Design the middle body of a small servo motor, 30,000 a year. It holds the stator, carries its heat forward and joins two end shields 54 mm apart. Datum is its front end.

The steel stator stack is 56.08 mm across and 40.6 mm long, with its front face at 10.4 mm. A groove in its edge, 2.2 mm wide with its floor at radius 27, faces +X for a key. Torque peaks at 3.82 N m, 52 W of copper loss leaves through this part, and it reaches about 100 °C.

The front shield's spigot is 54.97 mm, the rear one's 55.97 mm, each 2.5 mm long. Four M3 screws run right through at (±26.5, ±16.5). M5 screws with 8.5 mm heads, at (±24.75, ±24.75), must pass along the outside. Stay within 62 mm square.

A cable cap covers the +X side from 26.5 mm to the rear end; two M2.5 screws hold it at 30 mm, 12.5 mm either side of centre.

The section is the same from end to end and has to conduct well, so I extrude it in 6063-T6 with the four screw channels in the profile, then saw and bore it.

The corners are fluted to a 6.5 mm radius. The flute's nearest point lies 30.3 mm from the axis, which clears the M5 heads by about 0.5 mm. The outside is 60 mm square, so the wall is 2 mm at mid-side and 1.5 mm between bore and screw channel.

I bore it to 56 mm from the rear and to 55 mm in front: the step stops the stack at 10.4 mm. The housing is shrunk on with 0.08 mm of grip. At 100 °C it loses 56 x 80 x 11e-6 = 0.05 mm of that, so friction alone isn't trusted with the torque. A 2 mm hole at 48.5 mm takes a pin into the stack's groove, and the cable cap covers it.

Paint goes on the outside, with the seats masked.

The part in build123d (millimetres):

```python
"""Housing. A length of extrusion; its front end lies at z = 0 and its rear end at z = -54.

STACK_REAR, PIN_AT and CAP_AT count from the motor's mounting face, which lies FRONT_L ahead of the front end.
"""

from build123d import *

FRAME = 60
FLUTE_DEPTH = 10.5
FLUTE_R = 6.5
LOBE_R = 2.5
TIE_X, TIE_Y = 26.5, 16.5
TIE_HOLES = [(i * TIE_X, j * TIE_Y) for i, j in ((1, 1), (-1, 1), (-1, -1), (1, -1))]
LEAD_IN = 0.4
CLEAR = {2: 2.2, 2.5: 2.8, 3: 3.4, 4: 4.5}
FRONT_L = 12
HOUSING_L = 54
HOUSING_BORE, HOUSING_FRONT_BORE = 56, 55
SHEET, SHEETS = 0.35, 116
STACK_L = SHEET * SHEETS
STACK_REAR = -63
STACK_FRONT = STACK_REAR + STACK_L
PIN_AT = -60.5
CAP_AT = -69
CAP_SCREW_X = 27
CAP_SCREW_Y = 12.5
PIN_D = 2
PIN_L = 4


def half_section(*points):
    """A section of (radius, z) points, to be revolved about Z."""
    with BuildSketch(Plane.XZ) as section:
        Polygon(*points, align=None)
    return section.sketch


def fluted_outline(side=FRAME):
    with BuildSketch() as outline:
        Rectangle(side, side)
        with GridLocations(FRAME, FRAME, 2, 2):
            RectangleRounded(2 * FLUTE_DEPTH, 2 * FLUTE_DEPTH, FLUTE_R, mode=Mode.SUBTRACT)
        fillet(outline.vertices().filter_by(lambda v: max(abs(v.X), abs(v.Y)) > side / 2 - 1e-4), LOBE_R)
    return outline.sketch


front_r, r, shoulder = HOUSING_FRONT_BORE / 2, HOUSING_BORE / 2, STACK_FRONT + FRONT_L
with BuildPart() as housing:
    extrude(fluted_outline(), amount=-HOUSING_L)
    revolve(half_section((0, 0), (front_r + LEAD_IN, 0), (front_r, -LEAD_IN), (front_r, shoulder), (r, shoulder), (r, LEAD_IN - HOUSING_L), (r + LEAD_IN, -HOUSING_L), (0, -HOUSING_L)), Axis.Z, mode=Mode.SUBTRACT)
    with Locations(*TIE_HOLES):
        Hole(CLEAR[3] / 2)
    with Locations(Location((FRAME / 2, 0, PIN_AT + FRONT_L), (0, 90, 0))):
        Hole(PIN_D / 2, PIN_L)  # under the power cap
    with Locations(*[Location((FRAME / 2, side * CAP_SCREW_Y, CAP_AT + CAP_SCREW_X + FRONT_L), (0, 90, 0)) for side in (-1, 1)]):
        Hole(2.5 / 2, FRAME / 8)  # M2.5 for the power cap

result = housing.part
```
